Needed: the upper half of a clamp that joins a drone's arm spar to its frame and sets the spar's roll. The datum is the spar's axis, 82 mm from the craft's centre.
- The spar is a metal tube, 50 mm outside, to be bonded in with 0.1 mm of epoxy all round.
- The lower half meets this one in the level plane through the axis.
- A deck lies on top, 27 mm above the axis. M3 x 60 screws pass through deck and both halves, 28.5 mm to each side. M3 x 6 screws tie the deck, 1.5 mm thick, to this half, 14 mm to each side.
- A 3 x 6 mm dowel enters from above, on the centre line, into a 3.1 mm hole in the spar.
- The clamp takes 91 N m of bending on landing, half of the spar's load.
- 480 a year.

Seen along the spar, the half is a flat profile: a rectangle 64 mm wide and 27 mm high with a round seat. It is laser-cut from 6 mm plate of 6061-T6, then drilled, tapped and reamed on edge in a jig.

The seat is 50.2 mm across, which leaves the 0.1 mm bond line when the halves meet. Over a 6 mm length the bond peaks at 91,000 / (π x 25² x 6) = 7.7 MPa, so it carries the load and the screws need not clamp by friction.

The long screws have 3.4 mm holes with 1.7 mm of metal left beside the seat. The M3 threads, 28 mm apart, stand where the crown is about 6 mm deep; the short screws use 4.5 mm of it. At the top only 1.9 mm remains. A hole reamed to 2.97 mm grips the dowel there, and the deck covers it.

CAD program (build123d, mm):

```python
"""Dowel block. The origin is on the spar's axis, midway through the plate; y points up and z along the spar."""

from build123d import *

M3_CLEAR = 3.4
SPAR_D = 50
GLUE_GAP = 0.2
DECK_Z = 27
BLOCK_T = 6
BLOCK_W = 64
BLOCK_PITCH = 57
BLOCK_BORE = SPAR_D + GLUE_GAP
BLOCK_TAP_PITCH = 28  # two more screws tie each half to its deck close to the spar
SPAR_PIN_HOLE = 2.97


def make_spar_block():
    with BuildPart() as half:
        with BuildSketch():
            with Locations((0, DECK_Z)):
                Rectangle(BLOCK_W, DECK_Z, align=(Align.CENTER, Align.MAX))
            Circle(BLOCK_BORE / 2, mode=Mode.SUBTRACT)
        extrude(amount=BLOCK_T / 2, both=True)
        with Locations(Plane.XZ):
            with Locations((-BLOCK_PITCH / 2, 0), (BLOCK_PITCH / 2, 0)):
                Cylinder(M3_CLEAR / 2, 3 * DECK_Z, mode=Mode.SUBTRACT)
            with GridLocations(BLOCK_TAP_PITCH, 0, 2, 1):
                Cylinder(1.5, 3 * DECK_Z, mode=Mode.SUBTRACT)
    return half.part


half = make_spar_block()
with BuildPart() as block:
    add(half)
    Cylinder(SPAR_PIN_HOLE / 2, 3 * DECK_Z, rotation=(90, 0, 0), mode=Mode.SUBTRACT)

result = block.part
```
